Fixed axle of a motor wheel; it carries the wheel, gears and motor, and brings the cable in. Stations run from the wheel's middle, plus toward the cable.

- Legs: 4.76 mm thick, inner faces at ±53.74, slots 10.2 wide. A 3 mm washer lies inside each; a 2.28 mm tab washer and a 13 mm nut, M14 x 1.5, outside. The nut must back off 6 mm and stay on its thread.
- Wheel bearings: bore 15, 11 wide, from ±30.5 outward. Seals run on 15 mm at ±42 to 46.
- Gear carrier: bore 20, from -29 to -16.5, two 5 x 5 x 12 keys, 41 N m.
- Rotor bearings: bore 15, from -1.6 to 14.4, then a circlip.
- Stator hub: bore 15, from 15.4 to 29.35, one such key.
- A 6 mm cable enters at the plus end. Its wires, 6 mm in their sleeve, leave sideways near 24.
- Load: 980 N up at each wheel bearing; 36 N m into the legs.
- 1,000 a year, outdoors.

Everything between the wheel bearings goes on from the cable end, so the diameters step down that way: a 23 mm collar, a 20.05 mm press seat for the carrier, then 15 mm journals. The collar is 1.5 mm wide and parts the near bearing from the carrier.

The part is turned from 42CrMo4, milled, drilled, ground on its seats and blackened. The ends are M14 with flats 10 mm apart. At 170 mm overall, 10 mm of thread stays free beyond each nut, enough for the 6 mm.

A 7 mm bore takes the cable in and ends at station 30.5. An 8 mm hole at 45 degrees lets the wires out without a sharp turn, and a spot face removes its thin lip. Hole and keyways face fore and aft, near the neutral axis for the weight. From leg to bearing is 20.1 mm, so the moment is 19.7 N m. On the 290 mm³ left at the hole that is 68 MPa.

CAD program (CadQuery, mm):

```python
"""Axle."""

import math
import cadquery as cq

MAIN_Z = 30.5  # inner face of each main bearing
SHIM_T = 1
SPAN = 117
STRAP_T = 4.76  # the stock plate nearest to 5 mm
LEG_OUT = SPAN / 2
LEG_IN = LEG_OUT - STRAP_T
INNER_WASHER_T = 3
AXLE_HALF = 85
SHOULDER = LEG_IN - INNER_WASHER_T
THREAD_D = 14
FLATS = 10
CENTRE_HOLE = 3.2
JOURNAL = 15  # h6: the main bearings' inner rings stand still, and slide on
SEAL_LEAD, SEAL_LEAD_L = 0.15, 0.5  # a shallow lead-in, which leaves the shoulder its face
ROTOR_JOURNAL = 15.01  # the top of k5
COLLAR_D, COLLAR_W = 23, 1.5  # between the near bearing and the carrier
CARRIER_SEAT = 20
CABLE_BORE, CABLE_BORE_END = 7, 30.5
EXIT_D, EXIT_Z, EXIT_ANGLE, EXIT_PAST = 8, 30.8, 45, 1.5  # the wires leave the bore by a slanted hole, whose axis meets the axle's at EXIT_Z
MOUTH_D, MOUTH_Z, MOUTH_DEPTH = 8.5, 25.2, 2.5  # a spot face takes the sharp lip off that hole
KEY_W = 5
KEY_L = 12
KEY_SHAFT_DEPTH = 3
CLIP_T, CLIP_GROOVE_D, CLIP_GROOVE_W = 1, 14.3, 1.1  # DIN 471 for 15
PINION_W = 10
HEAVY_PRESS = 0.05
CARRIER_T = 7
CARRIER_Z, CARRIER_END = -32, -16.5
THRUST_T = 0.5
PLANET_PLAY = 0.1
SUN_LEAD, SUN_GAP = 1, 0.4  # the sun stands this far before the planet wheels, and this far off the carrier's seat, which is the rotor's stop
CARRIER_BACK = COLLAR_W - MAIN_Z
CARRIER_FACE = CARRIER_Z + CARRIER_T
PINION_Z = CARRIER_FACE + THRUST_T + PLANET_PLAY
WHEEL_Z = PINION_Z + PINION_W
SUN_Z = WHEEL_Z - SUN_LEAD
SEAT_END = SUN_Z - SUN_GAP
CARRIER_KEY_Z = CARRIER_END - KEY_L / 2
ROTOR_W = 7
ROTOR_Z = -1.6
ROTOR_SHIMS = 2  # between the inner rings
ROTOR_STEP = ROTOR_W + ROTOR_SHIMS * SHIM_T
CLIP_Z = ROTOR_Z + ROTOR_STEP + ROTOR_W
HUB_Z = CLIP_Z + CLIP_T
STATOR_KEY_Z = HUB_Z + 1 + KEY_L / 2


def polar(r, degrees):
    return r * math.cos(math.radians(degrees)), r * math.sin(math.radians(degrees))


def chamfered(corners):
    """The points of a turned outline. A corner is (r, z), or (r, z, chamfer)."""
    points = []
    for before, corner, after in zip(corners[-1:] + corners[:-1], corners, corners[1:] + corners[:1]):
        if len(corner) == 2:
            points.append(corner)
            continue
        for other in (before, after):
            share = corner[2] / math.dist(corner[:2], other[:2])
            points.append((corner[0] + share * (other[0] - corner[0]), corner[1] + share * (other[1] - corner[1])))
    return points


def turned(corners):
    return cq.Workplane("XZ").polyline(chamfered(corners)).close().revolve(360, (0, 0, 0), (0, 1, 0))


def radial(r, z, angle):
    """A plane that faces outward from the axis; its x runs along the axis."""
    return cq.Plane((*polar(r, angle), z), (0, 0, 1), (*polar(1, angle), 0))


def drilled(d, depth, point=140):
    """A blind hole down from z = 0, with the point of its drill."""
    return turned([(0, 0), (d / 2, 0), (d / 2, -depth), (0, -depth - d / 2 / math.tan(math.radians(point / 2)))])


SEAT_R = (CARRIER_SEAT + HEAVY_PRESS) / 2
AXLE = [(0, -AXLE_HALF + CENTRE_HOLE / 2 * math.sqrt(3)), (CENTRE_HOLE / 2, -AXLE_HALF), (THREAD_D / 2, -AXLE_HALF, 1.2), (THREAD_D / 2, -SHOULDER),
        (JOURNAL / 2 - SEAL_LEAD, -SHOULDER), (JOURNAL / 2, -SHOULDER + SEAL_LEAD_L), (JOURNAL / 2, -MAIN_Z), (COLLAR_D / 2, -MAIN_Z, 0.6), (COLLAR_D / 2, CARRIER_BACK, 0.2),
        (SEAT_R, CARRIER_BACK), (SEAT_R, SEAT_END, 0.4), (ROTOR_JOURNAL / 2, SEAT_END), (ROTOR_JOURNAL / 2, CLIP_Z + CLIP_GROOVE_W / 2), (JOURNAL / 2, HUB_Z),
        (JOURNAL / 2, SHOULDER - SEAL_LEAD_L), (JOURNAL / 2 - SEAL_LEAD, SHOULDER), (THREAD_D / 2, SHOULDER), (THREAD_D / 2, AXLE_HALF, 1.2), (CABLE_BORE / 2, AXLE_HALF, 0.6),
        (CABLE_BORE / 2, CABLE_BORE_END), (0, CABLE_BORE_END - CABLE_BORE / 2 / math.tan(math.radians(70)))]
KEYWAYS = [(CARRIER_SEAT / 2, CARRIER_KEY_Z, 0), (CARRIER_SEAT / 2, CARRIER_KEY_Z, 180), (JOURNAL / 2, STATOR_KEY_Z, 180)]  # radius, middle, angle
EXIT_WAY = cq.Vector(math.sin(math.radians(EXIT_ANGLE)), 0, -math.cos(math.radians(EXIT_ANGLE)))  # outward
EXIT_L = (JOURNAL + EXIT_D * abs(EXIT_WAY.z)) / 2 / EXIT_WAY.x  # from the axis until the whole hole is in the open
EXIT = cq.Plane(cq.Vector(0, 0, EXIT_Z) + EXIT_WAY * EXIT_L, (0, 1, 0), EXIT_WAY)

clip_groove = (
    cq.Workplane("XY", origin=(0, 0, CLIP_Z))
    .circle(JOURNAL)
    .circle(CLIP_GROOVE_D / 2)
    .extrude(CLIP_GROOVE_W)
)
flats = (
    cq.Workplane("XZ")
    .rarray(2 * FLATS, AXLE_HALF + SHOULDER, 2, 2)
    .rect(FLATS, AXLE_HALF - SHOULDER)
    .extrude(JOURNAL / 2, both=True)
)
axle = turned(AXLE).cut(clip_groove).cut(flats)
for r, z, angle in KEYWAYS:
    axle = axle.cut(cq.Workplane(radial(r - KEY_SHAFT_DEPTH, z, angle)).slot2D(KEY_L, KEY_W).extrude(KEY_W))
axle = axle.cut(drilled(EXIT_D, EXIT_L + EXIT_PAST, 118).val().moved(EXIT.location))
axle = axle.cut(cq.Workplane(radial(JOURNAL / 2 - MOUTH_DEPTH, MOUTH_Z, 0)).circle(MOUTH_D / 2).extrude(MOUTH_D))

result = axle
```
